The outermost drive shaft in a robot's forearm links a belt pulley at the rear with the hollow input of a reducer at the front. Two more shafts run inside it, the larger 18 mm thick.

From the front end, z = 0:
- coupling sleeve, bore 34.96, over the first 17 mm, with an M5 set screw at z = 8
- ball bearing 35 × 47 × 7 at z = 449 to 456
- clamp pulley, bore 35, z = 460 to 483
- inside the rear end, a bearing of 30 mm outside diameter and 7 mm width, z = 475 to 482; it must be free to slide 1 mm each way, yet not creep round
- the forearm leaves a bore of 62 mm around it

Speed 4,600 rpm, peak torque 1.6 N m, 1,500 a year.

Drawn tube suits this almost as it comes. At 38 × 28 mm it clears the inner shaft by 5 mm all round and the forearm's bore by 12 mm, and over its 450 mm span it whirls at about 28,000 rpm, far above 4,600. Only the ends are turned.

The front 17 mm are 34.98, a shrink fit in the coupling, with a flat 0.7 mm deep for the set screw. The step up to 38 mm is the coupling's stop. At the rear the bearing seat is 35.008, and the bearing rests against the other end of the 38 mm body. Behind it the tube drops to 34.98, so that the bearing goes over easily and the pulley can be clamped.

These two steps set the body's diameter. On a 36 mm body they would be 0.5 mm high and lose 0.2 mm of that to a chamfer, while the bearing's rounded corner takes 0.3 mm or more and the chamfer in the coupling's bore 0.5 mm, so neither would find a flat face to rest on. The bearing needs a shoulder of at least 37 mm. The 38 mm body, with a chamfer of 0.4 mm, is flat out to 37.2 mm at both ends.

The rear bore is opened to 30.015 mm over 9 mm, which lets the inner bearing slide with 1 mm to spare on each side. A groove 1.3 mm wide in that seat takes an O-ring, which grips the bearing's outer ring and stops it from creeping.

The model, in FreeCAD:

```python
"""A4 tube."""

import FreeCAD as App
import Part
from FreeCAD import Vector

B6903 = (17, 30, 7)
B6807 = (35, 47, 7)
THIN_GROOVE = (0.8, 1.3)
SEAT_SLIDE = 0.015


def thin_groove(d, z, way=1):
    """Diameter and ends of the groove for a thin O-ring, in a bore (1) or on a shaft (-1)."""
    return d + 2 * way * THIN_GROOVE[0], z - THIN_GROOVE[1] / 2, z + THIN_GROOVE[1] / 2


WEB_Y = (85, 96)
A4_TUBE_FRONT, A4_TUBE_REAR = -362, 121
A4_LENGTH = A4_TUBE_REAR - A4_TUBE_FRONT
A4_BEARING_Y, A5_BEARING_Y = WEB_Y[0] + 2, A4_TUBE_REAR - B6903[2] - 1
A4_JOURNAL = A4_BEARING_Y - A4_TUBE_FRONT
# The ends of the 38 mm body are the stops of the coupling and of the bearing, which needs a shoulder of 37 mm or more.
A4_TUBE_OUTER = [(34.98, 0, 17), (38, 17, A4_JOURNAL), (35.008, A4_JOURNAL, A4_JOURNAL + 8), (34.98, A4_JOURNAL + 8, A4_LENGTH)]
A4_TUBE_INNER = [(28, 0, A4_LENGTH - 9), (B6903[1] + SEAT_SLIDE, A4_LENGTH - 9, A4_LENGTH)]
CREEP_RING_Z = A5_BEARING_Y + B6903[2] / 2 - A4_TUBE_FRONT
FLAT = 0.7  # depth of the flats that set screws bear on


def rod(d, z0, z1):
    return Part.makeCylinder(d / 2, z1 - z0, Vector(0, 0, z0))


def contour(steps, edge, side=1):
    """Points (radius, z) along turned steps, with their outer edges broken. side -1: a bore."""
    points = []
    for k, (d, z0, z1) in enumerate(steps):
        for z, way, other in ((z0, 1, k - 1), (z1, -1, k + 1)):
            rise = side * (d - steps[other][0]) / 2 if 0 <= other < len(steps) else 10
            c = round(min(edge, 0.4 * rise, 0.4 * (z1 - z0)), 1) if rise > 0 else 0
            points += [(d / 2 - side * c, z), (d / 2, z + way * c)][::way] if c else [(d / 2, z)]
    return points


def turned(outer, inner, edge=0.5):
    """A piece of revolution about z. Steps are (diameter, from, to)."""
    points = contour(outer, edge) + contour(inner, edge, -1)[::-1]
    profile = [Vector(r, 0, z) for r, z in points]
    face = Part.Face(Part.makePolygon(profile + [profile[0]]))
    return face.revolve(Vector(0, 0, 0), Vector(0, 0, 1), 360)


def flat(d, z0, z1):
    """What a flat on the +x side takes off a shaft."""
    return Part.makeBox(d / 2 + FLAT, 2 * d, z1 - z0, Vector(d / 2 - FLAT, -d, z0))


A4_FLAT = (4, 14)

tube = turned(A4_TUBE_OUTER, A4_TUBE_INNER, edge=0.4)
tube = tube.cut(flat(B6807[0], *A4_FLAT))
result = tube.cut(rod(*thin_groove(B6903[1], CREEP_RING_Z)))
Part.show(result)
```
